- Holds one ball slide of a tool drawer at the rear of an instrument trolley. Two drawers, a rail on each side.
- Datum: x from the middle, y from the front face rearward, z from the ground. Rails are centred at z 500 and 592.
- Posts: the front one ends at y 104.5, the rear one starts at y 557; both have their inner face at x 133.5.
- Slide: 300 long, 35 high, lying flat against that plane, also across the rear post, with its end at y 582. M4 threads at y 308 and 532 take M4 x 8 screws from outside. Its moving half starts 4.2 mm inside the plane.
- Outward room: to x 144.8, where panel stiffeners stand.
- The upper pair also carries a 3 mm lug for a cover hook on the outer face, y 360 to 415.
- Load: half a drawer of small tools, pulled out 220 mm. No rating is set.
- 2,400 a year.

The slide's front end hangs 275 mm ahead of the rear post, where there is nothing to screw it to. A flat bar from post to post gives it a seat. It is S235, 30 x 4 mm, sawn 452.5 mm long, welded between the posts and powder coated with the frame.

Its inner face is flush with the posts, so the slide lies flat on bar and rear post alike. The slide crosses the joint at the rear post, so any weld bead on the inner face there must be ground flush.

The 4 mm thickness suits the screws. An M4 x 8 passes the bar and enters the slide by 4 mm, 0.2 mm short of the moving half. Through a 3 mm bar the same screw would strike it.

Standing on edge, the bar is stiff where the drawer loads it. Each 100 N at mid-length gives 100 × 452.5 / 4 = 11.3 N m, which is 19 MPa and 0.1 mm of sag.

Two plain 4.5 mm holes match the slide's threads. The heads sit outside, where there is room.

CAD program (build123d, mm):

```python
"""Drawer rail. x starts at the middle of its thickness, 135.5 from the trolley's middle; y at the trolley's front face; z at the rail's mid-height."""

from build123d import *

FRAME_REAR = 582
POST = 25
POST_YS = (92, 569.5)
SLIDE_HOLES = (50, 274)
X = (1, 0, 0)
Y = (0, 1, 0)
Z = (0, 0, 1)
ORIGIN = (0, 0, 0)
CUT = Mode.SUBTRACT
CLEAR = {3: 3.4, 4: 4.5, 5: 5.5, 6: 6.6, 8: 9, 10: 11, 12: 13.5}


def seat(at=ORIGIN, way=Z, x=None):
    """The place whose z runs along way."""
    return Location(Plane(at, x_dir=x or (Y if abs(Vector(way).X) > 0.9 else X), z_dir=way))


def prism(face, start, end, along=Z, mode=Mode.ADD):
    """Extrudes a sketch between two places on an axis; its u, v are x, y (along Z), x, z (along Y) or y, z (along X)."""
    plane = {Z: Plane.XY.offset(start), Y: Plane.XZ.offset(-start), X: Plane.YZ.offset(start)}[along]
    extrude(plane * face, amount=end - start, dir=along, mode=mode)


def oblong(u0, u1, v0, v1, r=0):
    with BuildSketch(mode=Mode.PRIVATE) as sketch, Locations(((u0 + u1) / 2, (v0 + v1) / 2)):
        RectangleRounded(abs(u1 - u0), abs(v1 - v0), r) if r else Rectangle(abs(u1 - u0), abs(v1 - v0))
    return sketch.sketch


def block(x0, x1, y0, y1, z0, z1, mode=Mode.ADD):
    prism(oblong(x0, x1, y0, y1), z0, z1, mode=mode)


def rod(d, places, way, length, mode=Mode.ADD):
    with Locations(*[seat(at, way) for at in places]):
        Cylinder(d / 2, length, align=(Align.CENTER, Align.CENTER, Align.MIN), mode=mode)


def drill(d, places, way, depth):
    rod(d, places, way, depth, CUT)


with BuildPart() as p:
    block(-2, 2, POST_YS[0] + POST / 2, POST_YS[1] - POST / 2, -15, 15)
    drill(CLEAR[4], [(-2, FRAME_REAR - y, 0) for y in SLIDE_HOLES], X, 4)

result = p.part
```
